- Fixed stub axle for a free-running front wheel. We build 240 a year.
- Datum: the outer face of the steering knuckle, outward positive.
- Knuckle: steel, 36 mm thick, with a plain 20 mm through bore. The spindle must neither turn nor work loose in it.
- Two 25 x 52 x 15 bearings occupy +32 to +47 and +67 to +82 mm, with a loose spacer between them.
- A 32 mm shaft seal sits from +22 to +29 mm and turns with the hub.
- M16 locknuts, 19.6 mm high, on 5 mm washers are stocked for axle ends.
- The wheel's middle lies at +64.5 mm; tyre radius 200 mm.
- Loads: 2.3 kN upward in shocks, with 0.4 kN sideways at the floor.
- Wet floors, grit.

The worst section is the 20 mm shank at the knuckle's face. It sees 2.3 kN x 64.5 mm + 0.4 kN x 200 mm = 228 N m, or about 290 MPa. Plain carbon steel would have little in hand, so I turn it from quenched and tempered 42CrMo4 bar.

The corner between shank and collar lies just at that section. A sharp one would roughly triple the stress there, to some 870 MPa against a yield point of 750 MPa, and repeated shocks could crack the spindle. So the corner has a 1 mm radius, which about halves the rise to 2 x 290 = 580 MPa. A plain bore would foul that radius and hold the collar off the knuckle, so I ask the knuckle's designer for a 1.5 mm chamfer at the bore's outer end.

The shank is 0.04 mm over the bore and pressed in, which stops it turning while its nuts are tightened. It ends 1 mm inside the knuckle's far face, so the inner nut pulls the collar hard against the outer one.

That collar is 32 mm across and 32 mm long. It spreads the load on the knuckle, gives the seal a ground track and forms the first bearing's shoulder. The 25 mm seat stops at +81 mm, 1 mm short of the bearings, so that the outer nut clamps their inner rings through the spacer. Both M16 ends are 28 mm long, enough for washer and locknut.

The model, in CadQuery:

```python
"""Spindle."""

import cadquery as cq

BEARING_BORE = 25
BEARING_W = 15
LEAD = 0.5
KINGPIN_X = 300
SPINDLE_GRIP = 0.04
KNUCKLE_W = 36
SPINDLE_SHANK_D = 20
SHANK_R = 1  # at the collar; a 1.5 mm chamfer on the knuckle's bore clears it
SPACER_D = 32
SPACER_L = 20
INNER_BEARING_X = 350
SHAFT_THREAD_L = 28

OUTER_BEARING_X = INNER_BEARING_X + BEARING_W + SPACER_L
SPINDLE_X = KINGPIN_X + KNUCKLE_W / 2
THREAD_RELIEF = 3
RELIEF_D = 13
SPINDLE_SEAT_END = OUTER_BEARING_X + BEARING_W - 1 - SPINDLE_X


def threaded_end(z, way):
    """Relief and M16 thread beyond the shoulder at z, out to the axis."""
    tip = z + way * SHAFT_THREAD_L
    return [
        (RELIEF_D / 2, z),
        (RELIEF_D / 2, z + way * THREAD_RELIEF),
        (8, z + way * THREAD_RELIEF),
        (8, tip - way * 1.3),
        (8 - 1.3, tip),
        (0, tip),
    ]


def make_spindle():
    """Pressed into the knuckle, so that it can't turn under its nuts; the hub's lip seal runs on the ground collar."""
    shank, seat, collar = (SPINDLE_SHANK_D + SPINDLE_GRIP) / 2, BEARING_BORE / 2, INNER_BEARING_X - SPINDLE_X
    return (
        cq.Workplane("XZ")
        .polyline(threaded_end(1 - KNUCKLE_W, -1)[::-1])
        .lineTo(shank - LEAD, 1 - KNUCKLE_W)
        .lineTo(shank, 1 - KNUCKLE_W + LEAD)
        .lineTo(shank, -SHANK_R)
        .tangentArcPoint((shank + SHANK_R, 0), relative=False)
        .lineTo(SPACER_D / 2 - LEAD, 0)
        .lineTo(SPACER_D / 2, LEAD)
        .lineTo(SPACER_D / 2, collar - LEAD)
        .lineTo(SPACER_D / 2 - LEAD, collar)
        .lineTo(seat, collar)
        .lineTo(seat, SPINDLE_SEAT_END - 1)
        .lineTo(seat - 1, SPINDLE_SEAT_END)
        .polyline(threaded_end(SPINDLE_SEAT_END, 1), includeCurrent=True)
        .close()
        .revolve(360, (0, 0, 0), (0, 1, 0))
    )


result = make_spindle()
```
